In one-handed grass shears, the lower handle's lever turns 12.2° about a 6.2 mm rivet and draws a coupling backward to close the blades. Measured from the rivet's centre with the tool open, the coupling's 4 mm cross pin lies 30 mm below and 4.5 mm forward, in a fork 3.4 mm wide whose middle plane is the face of the frame that the lever's head lies against; the lower grip slides on from behind along a line that starts 15.5 mm back and 23.3 mm down and falls 3° to the rear. The hand lifts with 150 N at 72 mm back, the pin pulls with 340 N, and when shut the lever must be held by a 3 mm lock pin that slides toward the rivet from 22 to 14.5 mm out, on a line rising 32° rearward and 3.5 mm above the centre, taking up 0.85° of linkage play; 100,000 a year, used outdoors.

The head must lie beside the frame while the pin end sits centrally in the fork, so the two differ by half a sheet. I blank the lever from 3.04 mm S355 strip and press its head 1.52 mm aside, between radii of 14 and 18 mm from the hinge. Both holes are pierced in that same die after the pressing, so it cannot shift their spacing. They have 0.2 mm of play, and the part is zinc plated.

The tang is 13 mm wide at its root and 9 mm at its end, 56 mm on. Its root is 57 mm from the hand's load: 150 × 57 / (3.04 × 13² / 6) = 100 MPa. A 0.6 mm barb on top catches in the grip.

A tooth behind and above the hinge carries a 9° ramp for the lock pin. Without play the pin wedges after 4.5 mm, and the last 3 mm would draw the lever 1.4° further, more than the play. The ramp holds by its own friction from a coefficient of about 0.16, and friction in the pin's slot adds to that.

CAD program (CadQuery, mm):

```python
"""Lever, drawn with the tool open.

y runs to the rear and z up. The rivet's centre is at y = 23, z = 30, and x = 0 is the face of the frame that the head lies against.
"""

import cadquery as cq
from math import acos, atan2, cos, degrees, dist, hypot, radians, sin, tan


def turned(u, v, angle, about=(0, 0)):
    """The point (u, v) of axes that are turned by angle and start at about."""
    c, s = cos(radians(angle)), sin(radians(angle))
    return about[0] + u * c - v * s, about[1] + u * s + v * c


PLATE, BLADE = 3.04, 1.9  # 11 and 14 gauge strip
GROUND = 0.1  # taken off the faces that shear
THIN = BLADE - GROUND
PLAY = 0.2
FIXED_Z = -15  # underside of the fixed blade
SHEAR_Z = FIXED_Z + THIN
PIVOT, EAR, OPEN = (15, -30), (0, -33.3), 24
EAR_SHUT = turned(EAR[0] - PIVOT[0], EAR[1] - PIVOT[1], -OPEN)  # from the pivot
LIFT = 1.6
SHOE_Z = SHEAR_Z + LIFT + BLADE
HINGE, CROSS_PIN = (23, 30), (18.5, 0)
RIVET_D = 6.2
PIN_D = 4
EAR_Z = SHOE_Z - BLADE / 2
CRANK, LINK = dist(HINGE, CROSS_PIN), dist(CROSS_PIN, (EAR[1], EAR_Z))
REACH = (HINGE[0] - PIVOT[1] - EAR_SHUT[1], HINGE[1] - EAR_Z)  # from the shut ear to the hinge
SQUEEZE = degrees(acos((CRANK**2 + hypot(*REACH) ** 2 - LINK**2) / (2 * CRANK * hypot(*REACH)))
                  - atan2(*REACH) + atan2(HINGE[0] - CROSS_PIN[0], HINGE[1] - CROSS_PIN[1]))
LOCK_ANGLE = 32
LOCK_U = 22
LOCK_V = 3.5
LOCK_PIN = 3
RAMP, LOCK_HOME = 9, 4.5
TOOTH = [(*turned(along, (LOCK_PIN + PLAY) / 2 + above, LOCK_ANGLE - SQUEEZE + RAMP, turned(LOCK_U - LOCK_HOME, LOCK_V, LOCK_ANGLE - SQUEEZE, HINGE)), radius)
         for along, above, radius in ((-5.5, 0, 1.5), (2.5, 0, 1.5), (1.6, 4.8, 2.5))]
BARB = [(14.6, 0, 0), (14.6, 0.6, 0.2), (19, 0, 0)]


def tang(root, angle, length, wide, narrow, barbed=0):
    """A tapered tang, from its lower root to its upper one, with a barb below (-1) or above (+1)."""
    return [(*turned(u, side * ((wide - (wide - narrow) * u / length) / 2 + rise), angle, root), r)
            for side in (-1, 1) for u, rise, r in [(0, 0, 0), *(BARB if side == barbed else ()), (length, 0, 3)][::-side]]


LOWER_TANG = ((38.5, 6.7), -3, 56, 13, 9)
EMBOSS = (14, 18, 135)  # the lever's head is pressed aside between these radii, over half a turn from this angle
LEVER_OUTLINE = [(13.7, -5, 4.6), (32, -4, 6), (36, 0.3, 2), *tang(*LOWER_TANG, 1), (35.3, 13.4, 1.4), (37.5, 19, 10), (37.5, 31, 5),
                 *TOOTH, (30.3, 45.4, 2), (28.3, 39.7, 1.5), (12.5, 41.3, 10.5), (12.5, 25, 12), (17.3, 13, 8), (16.5, 7.5, 4), (13.7, 1, 4.6)]


def outline(workplane, corners):
    """The closed wire through a list of corners (u, v, radius), drawn on a workplane."""
    points = [cq.Vector(u, v, 0) for u, v, _ in corners]
    bends = []
    for i, (_, _, radius) in enumerate(corners):
        corner = points[i]
        back = (points[i - 1] - corner).normalized()
        ahead = (points[(i + 1) % len(points)] - corner).normalized()
        half_angle = back.getAngle(ahead) / 2
        run = radius / tan(half_angle)
        middle = corner + (back + ahead).normalized() * (radius / sin(half_angle) - radius)
        bends.append((radius, corner + back * run, middle, corner + ahead * run))

    last = bends[-1][3]
    wire = workplane.moveTo(last.x, last.y)
    for radius, start, middle, end in bends:
        wire = wire.lineTo(start.x, start.y)
        if radius > 0:
            wire = wire.threePointArc((middle.x, middle.y), (end.x, end.y))
    return wire.close()


def emboss(face):
    """All that lies beyond one face of the lever's sheet (-1 or +1 along x): round below the hinge, and running out straight above it."""
    shift = face * PLATE / 2 * tan(atan2(PLATE / 2, EMBOSS[1] - EMBOSS[0]) / 2)
    head, rest = (face - 1) * PLATE / 2, face * PLATE / 2
    half = [(0, face * 15, 0), (0, head, 0), (EMBOSS[0] - shift, head, 5 - face * PLATE / 2), (EMBOSS[1] - shift, rest, 5 + face * PLATE / 2), (90, rest, 0), (90, face * 15, 0)]
    below = outline(cq.Workplane("XZ"), half).revolve(180, (0, 0, 0), (0, 1, 0))
    above = outline(cq.Workplane("XZ"), half).extrude(90)
    tool = below.union(above).union(above.mirror("YZ"))
    plane = cq.Plane(origin=(0, *HINGE), xDir=(0, *turned(1, 0, EMBOSS[2])), normal=(1, 0, 0))
    return cq.Workplane(obj=tool.val().moved(plane.location))


lever = (
    outline(cq.Workplane("YZ", origin=(-2 * PLATE, 0, 0)), LEVER_OUTLINE)
    .moveTo(*HINGE).circle((RIVET_D + PLAY) / 2)
    .moveTo(*CROSS_PIN).circle((PIN_D + PLAY) / 2)
    .extrude(3 * PLATE)
    .cut(emboss(-1))
    .cut(emboss(1))
)

result = lever
```
